Cables, hoses and an air duct hang in a loop between a moving platform and a stand on the hall floor. Two posts carry the stand's head; design the post.

Heights are from the top of the levelling grout, on which the foot plate lies.

- Foot plate: 15 mm thick, anchored, with the post welded on top.
- Head plate: its underside is at 4,300 mm and rests on both posts.
- One post also carries the loop's clamp, at 3,750 mm, and a drum over which the loop bends, at 3,550 mm. Both hang on a bar that is welded to it at 3,750 mm.
- Loop: up to 500 N level at the drum, and 800 N of weight at the clamp, 125 mm in front of the post's middle.
- The drum may move 20 mm at most, counting this post alone.
- Both posts alike. 24 a year.

A tall post with a modest pull at its top is governed by sway. I choose square box section, because the bar and both plates weld to flat faces and the pull may come from either side.

With 100 × 100 × 5 mm in S235, the second moment is about 2.76 million mm⁴, rounded corners included. The level pull, 3,535 mm above the foot plate, moves the drum by FL³/3EI = 12.7 mm, and the weight at the clamp adds about 1 mm. An 80 mm box of the same wall would move about 26 mm from the pull alone, beyond the limit.

Strength is ample: 500 N × 3,535 mm over 55,300 mm³ is 32 MPa at the foot. Plain S235 is enough, since a stronger steel would be no stiffer.

The post is sawn square to 4,285 mm, the distance between the two plates, and needs no holes.

The model, in CadQuery:

```python
"""Stand post. z runs up from its lower end, which lies 15 mm above the datum of the brief's heights."""

import cadquery as cq

HUB_FOOT_T = 15
STAND_TOP = 4300
STAND_W, STAND_WALL = 100, 5
LENGTH = STAND_TOP - HUB_FOOT_T


def rounded_bar(w, r):
    return cq.Workplane("XY").rect(w, w).extrude(LENGTH).edges("|Z").fillet(r)


outside = rounded_bar(STAND_W, 1.5 * STAND_WALL)
inside = rounded_bar(STAND_W - 2 * STAND_WALL, 0.5 * STAND_WALL)

result = outside.cut(inside)
```
